A ball nut, a rail carriage and the bar of a back gauge are joined by this part, which moves 460 mm between buffers 514 mm apart, which are rings 32 mm across round the screw. From the screw's axis, the nut has a body of 35.98 × 40 mm and a flange 58 wide, 44 high and 10 thick with M6 button-head screws on a 47 mm circle; the carriage, 44 mm wide, lies 66 mm to one side with its top 2 mm up and M5 threads 8 mm deep at 32 × 36 mm; the bar, 50 mm wide, rests 42 mm up and has M8 screws above the screw's axis and above the carriage. The machine's base lies 28 mm below the axis, the bar pushes back with up to 3.9 kN, and 120 saddles a year are required.

Three faces and a bore must agree, so I mill the saddle from one block of C45, the carriage's seat first and the nut's bore last, and blacken it.

Buffers and travel leave 54 mm of length. The saddle takes 50, as wide as the bar, which keeps 2 mm free at each end. To stay within that, the nut's flange sinks into a 10 mm step at the rear, and its body fills the remaining 40 mm of the 36 mm bore. Only the heads of its screws stand out, by 3.3 mm, and they pass 2 mm outside the buffer.

Round the nut the block is 62 mm wide and reaches 24 mm below the axis: it covers the flange and passes 4 mm above the base. A wing 40 mm thick extends over the carriage. Its M5 holes are counterbored to leave 24 mm under the heads, so that 30 mm screws enter the carriage by 6 of its 8 mm.

The push acts 42 mm above the screw and tilts the saddle with 3.9 kN × 42 mm = 164 N m. Across the 36 mm between the carriage's screws that is 2.3 kN each.

The model, in FreeCAD:

```python
"""Gauge saddle. Takes a ball nut 20 (bore 36, M6 on 47) and a square carriage 20 (32 x 36); origin on the screw."""

import FreeCAD as App
import Part
from FreeCAD import Vector
from math import cos, radians, sin

FRONT = Vector(0, -1, 0)
DOWN = Vector(0, 0, -1)
FOLD_Z = 900
CLEAR = {3: 3.4, 4: 4.5, 5: 5.5, 6: 6.6, 8: 9, 10: 11, 12: 13.5, 16: 17.5, 20: 22}
CBORE = {5: 10, 6: 11, 8: 15, 10: 18, 12: 20, 16: 26}
PITCH = {3: 0.5, 4: 0.7, 5: 0.8, 6: 1, 8: 1.25, 10: 1.5, 12: 1.75, 16: 2, 20: 2.5}
G14, G38, G34 = 13.16, 16.66, 26.44  # pipe threads, ISO 228
G_PITCH = {G14: 1.337, G38: 1.337, G34: 1.814}
CORE = {3: 2.5, 4: 3.3, 5: 4.2, 6: 5, 8: 6.8, 10: 8.5, 12: 10.2, 16: 14, 20: 17.5, G14: 11.8, G38: 15.25, G34: 24.6}  # tap drills
DECK_Z = 815
SCREW_OFF = -28
GUIDE_OFF = 38
GAUGE_T = 20
GAUGE_SEAT_Z = DECK_Z - 2
GAUGE_Z = GAUGE_SEAT_Z + GAUGE_T
SCREW_H = 28
SCREW_Z = GAUGE_Z + SCREW_H
CARRIAGE_HOLES, CARRIAGE_H = [(x, y) for x in (-16, 16) for y in (-18, 18)], 30
NUT_HOLES = [(23.5 * cos(radians(a)), 23.5 * sin(radians(a))) for a in (45, 135, 225, 315)]
NUT_BORE, NUT_SEAT, SADDLE_HALF, SADDLE_DROP, SADDLE_WING, SADDLE_GRIP = 36, 15, 31, 24, GUIDE_OFF - SCREW_OFF + 24, 24
BAR_W = 50
BAR_Z = FOLD_Z + 3
SADDLE_TOP = BAR_Z - SCREW_Z
SADDLE_SEAT = GAUGE_Z + CARRIAGE_H - SCREW_Z


def block(x, y, z):
    return Part.makeBox(abs(x[1] - x[0]), abs(y[1] - y[0]), abs(z[1] - z[0]), Vector(min(x), min(y), min(z)))


def drill(d, places, way, depth):
    return [Part.makeCylinder(d / 2, depth, Vector(*p), way) for p in places]


def tap(d, places, way, depth):
    """A blind thread, drilled three pitches deeper."""
    core_depth = depth + round(3 * {**PITCH, **G_PITCH}[d])
    return drill(d, places, way, depth) + drill(CORE[d], places, way, core_depth)


def lead_in(d, places, way, size=1):
    """A chamfer of 45 degrees at the mouth of a hole."""
    return [Part.makeCone(d / 2 + size, d / 2, size, Vector(*p), way) for p in places]


def counterbore(screw, places, way, depth, sink):
    return drill(CLEAR[screw], places, way, depth) + drill(CBORE[screw], places, way, sink)


span, half, top, seat = GUIDE_OFF - SCREW_OFF, SADDLE_HALF, SADDLE_TOP, SADDLE_SEAT

corners = [(-half, -SADDLE_DROP), (half, -SADDLE_DROP), (half, seat), (SADDLE_WING, seat), (SADDLE_WING, top), (-half, top)]
profile = Part.makePolygon([Vector(x, -BAR_W / 2, z) for x, z in corners + corners[:1]])
saddle = Part.Face(profile).extrude(Vector(0, BAR_W, 0))

cuts = [block((-half, half), (NUT_SEAT, BAR_W / 2), (-SADDLE_DROP, top))]
cuts += drill(NUT_BORE, [(0, NUT_SEAT, 0)], FRONT, BAR_W)
cuts += lead_in(NUT_BORE, [(0, NUT_SEAT, 0)], FRONT)
cuts += tap(6, [(x, NUT_SEAT, z) for x, z in NUT_HOLES], FRONT, 12)
cuts += counterbore(5, [(span + x, y, top) for x, y in CARRIAGE_HOLES], DOWN, top - seat, top - seat - SADDLE_GRIP)
cuts += tap(8, [(0, 0, top), (span, 0, top)], DOWN, 17)
for tool in cuts:
    saddle = saddle.cut(tool)

result = saddle.removeSplitter()
Part.show(result)
```
